Sheets like this, stacked 35 mm high, form the iron of a servomotor's stator with twelve coils.

- Rotor: ten magnet poles, 23.0 mm outside, up to 6000 rpm. Leave at least 0.25 mm of running gap.
- Frame: bore 36.95 H6, shrunk hot round the stack, with epoxy in the joint.
- A 2 mm dowel in the frame, centred 19 mm from the axis at 120°, stops the stack from turning. One tooth must point along 0°.
- Each coil has 48 turns of 0.335 mm wire and goes round one tooth. A machine winds it with free access from all sides, yet the finished ring must close without gaps in the iron.
- Peak torque 1.67 N m; winding up to 120 °C.
- 3 million sheets a year.

Five pole pairs at 100 turns a second put the iron through 500 magnetic cycles a second, so I take thin low-loss sheet, 0.35 mm M270-35A with bonding varnish. At this number a progressive die is the only sensible tool.

The outside is 37 mm and the bore 23.6 mm, which leaves a 0.3 mm gap. The outside may run from 36.93 to 37.00 mm: in the frame that is from 0.05 mm tight to 0.036 mm loose, and the epoxy fills the play. Teeth are 3 mm wide. The yoke is 2 mm deep behind each tooth and 1.4 mm at its thinnest, midway between teeth, where it carries about half a tooth's flux. Slot mouths are 1.6 mm.

For winding, the die shears a keyed joint at those midway points and pushes it back. The bonded stack breaks there into twelve teeth and closes again as it was; the joints have no width, so the sheet stays one ring in outline.

The dowel's notch lies behind a tooth, where the yoke is deepest, and cuts only 0.55 mm into it.

The model, in build123d:

```python
"""Stator lamination. One layer of all twelve teeth. At each joint of the yoke the die shears a round key and pushes it back, so that the bonded stack
breaks into twelve for winding and closes again as it was. The joints have no width, and are not drawn"""

from math import cos, radians, sin, tan
from build123d import *

DRAFT = 0.6  # degrees; only the default of slope(), which no call here uses
DOWEL_D = 2
DOWEL_PLAY = 0.1
DOWEL_ANGLE = 120
REAR_DOWEL_R = 19
STATOR_D = 37
STATOR_BORE = 23.6
SHEET_T = 0.35
TEETH, TOOTH_W, SHOE_BACK, SLOT_FLOOR, SLOT_MOUTH, SLOT_R = 12, 3, 12.5, 16.5, 1.6, 0.2
HALF_PITCH = 180 / TEETH


def polar(r, angle):
    return r * cos(radians(angle)), r * sin(radians(angle))


def slope(length, angle=DRAFT):
    return length * tan(radians(angle))


REAR_DOWEL_XY = polar(REAR_DOWEL_R, DOWEL_ANGLE)


def both_sides(side, floor):
    """Corners along tooth 1, the middle of the slot's floor, and the same corners along tooth 2."""
    other = [tuple(Vector(u, -v).rotate(Axis.Z, 2 * HALF_PITCH))[:2] for u, v in reversed(side)]
    return [*side, (floor, slope(floor, HALF_PITCH)), *other]


def flank(u, gap):
    """Half the width of one tooth's sector at the distance u from the axis, with this gap left to its neighbour."""
    return slope(u, HALF_PITCH) - gap / 2 / cos(radians(HALF_PITCH))


def stator_slot():
    """The slot between the first two teeth."""
    mouth = [(u, flank(u, SLOT_MOUTH)) for u in (STATOR_BORE / 2 - 1.5, SHOE_BACK)]
    with BuildSketch() as slot:
        Polygon(*both_sides([*mouth, (SHOE_BACK, TOOTH_W / 2), (SLOT_FLOOR, TOOTH_W / 2)], SLOT_FLOOR), align=None)
        _, roots, _, floor, _ = slot.vertices().group_by(SortBy.DISTANCE)
        fillet([*roots, *floor], SLOT_R)
    return slot.sketch


def stator_section():
    slot = stator_slot()
    with BuildSketch() as section:
        Circle(STATOR_D / 2)
        Circle(STATOR_BORE / 2, mode=Mode.SUBTRACT)
        with PolarLocations(0, TEETH):
            add(slot, mode=Mode.SUBTRACT)
        with Locations(REAR_DOWEL_XY):
            Circle((DOWEL_D + DOWEL_PLAY) / 2, mode=Mode.SUBTRACT)
    return section.sketch


with BuildPart() as sheet:
    extrude(stator_section(), SHEET_T)

result = sheet.part
```
